A rubber track is kept taut by a sliding fork, which an M20 screw pushes rearward out of a steel box. This part closes the box's front end and is what the screw pushes against.

Datum is the screw's axis. The box is 160 mm wide and 80 high outside, with 4 mm walls and 8 mm outside radii at its two upper corners. It is open below and stands on a flat steel plate, which runs on forward; that plate's top is 37 mm under the axis, and the axis is in the middle of the width. A lock nut on the screw bears on your front face.

At peak drive the screw pushes back with 7.6 kN. Water and mud get into the box and must find a way out. Box and track frame are welded steel, galvanised together. We build 60 a year.

The screw's thread decides the thickness. 20 mm of S235 gives an M20 thread one full diameter of engagement, and leaves the plate stiff. Taken as a strip 80 mm wide between base and roof, less the 20 mm hole, it sees 7.6 kN × 37 × 43 / 80 = 151 N·m on 4,000 mm³: 38 MPa.

The outline repeats the box's end, 160 × 80 with 8 mm upper corners, so that the weld runs along a flush edge. It is laser cut, welded in and drilled, galvanised with the track frame, and then tapped.

Two half-round notches of 10 mm radius in the lower edge, 40 mm to each side of the screw, drain the box at its lowest point.

The model, in CadQuery:

```python
"""Tension plate. Closes the box's front end; about its screw. Two notches in its lower edge drain the box."""

import cadquery as cq

VENT = 10  # radius of the drain notches, which also let the zinc run out
AXLE = 20
BEAM_TOP = 215
GUIDE = (160, 80)
GUIDE_T = 4
FORK_H = 74
TENSION_Z = BEAM_TOP + FORK_H / 2
TENSION_T = 20


half, low = GUIDE[0] / 2, BEAM_TOP - TENSION_Z
plate = (
    cq.Workplane("XZ")
    .center(0, low + GUIDE[1] / 2)
    .rect(*GUIDE)
    .extrude(-TENSION_T)
    .edges("|Y and >Z")
    .fillet(2 * GUIDE_T)
)
bore = cq.Workplane("XZ").circle(AXLE / 2).extrude(-TENSION_T)
notches = (
    cq.Workplane("XZ")
    .pushPoints([(s * half / 2, low) for s in (-1, 1)])
    .circle(VENT)
    .extrude(-TENSION_T)
)

result = plate.cut(bore).cut(notches)
```
